Each of the two headlamps of a small drone is a bought 3 mm LED that has to be centred and held in the nose.

- LED: body 3.0 mm, rear flange 3.8 mm across and 1 mm thick, 5.2 mm long in all. It is put in from behind, and its dome must show in front.
- Nose: a round 7.0 mm hole with a flat rear face, 1 mm wide all round. Its front face slants, so the hole is about 4 mm deep on its axis and about 2 mm at its shallow side. The bezel also goes in from behind.
- Light should leave forward only, not through the bezel.
- Loads: only handling and landing shocks on a lamp of under a gram.
- Dry use. 200,000 a year.

Centring is the whole job, so the bezel is a plain round shape that a simple two-part mould can make. It is dark PC, which stops light from leaking sideways.

The barrel is 6.8 mm, 0.1 mm clear all round in the 7.0 mm hole, and 2 mm long, so it ends about flush where the hole is shallowest. A flange 8.2 mm wide and 1 mm thick lands on the hole's rear face and sets the depth.

The bore is 3.2 mm. It passes the LED's body and stops its 3.8 mm flange, so the dome stands 1.2 mm out of the front. The last millimetre of the bore opens to 4.6 mm and keeps the rim away from the dome. The loads are tiny, so both joints are glued.

The model, in FreeCAD:

```python
"""Lamp bezel."""

import FreeCAD as App
import Part
from FreeCAD import Vector

PLAY = 0.1  # a side, between moulded faces
FIT = 2 * PLAY
LAMP_CUP_D = 7
LAMP_D = 3
BEZEL_L, BEZEL_FLANGE = 2, (8.2, 1)


def make_lamp_bezel():
    bore, r = (LAMP_D + FIT) / 2, (LAMP_CUP_D - FIT) / 2
    points = [
        Vector(bore, 0, -BEZEL_FLANGE[1]),
        Vector(BEZEL_FLANGE[0] / 2, 0, -BEZEL_FLANGE[1]),
        Vector(BEZEL_FLANGE[0] / 2, 0, 0),
        Vector(r, 0, 0),
        Vector(r, 0, BEZEL_L - 0.3),
        Vector(r - 0.2, 0, BEZEL_L),
        Vector(r - 1.1, 0, BEZEL_L),
        Vector(bore, 0, 1),
    ]
    profile = Part.Face(Part.makePolygon(points + points[:1]))
    return profile.revolve(Vector(0, 0, 0), Vector(0, 0, 1), 360)


result = make_lamp_bezel()
Part.show(result)
```
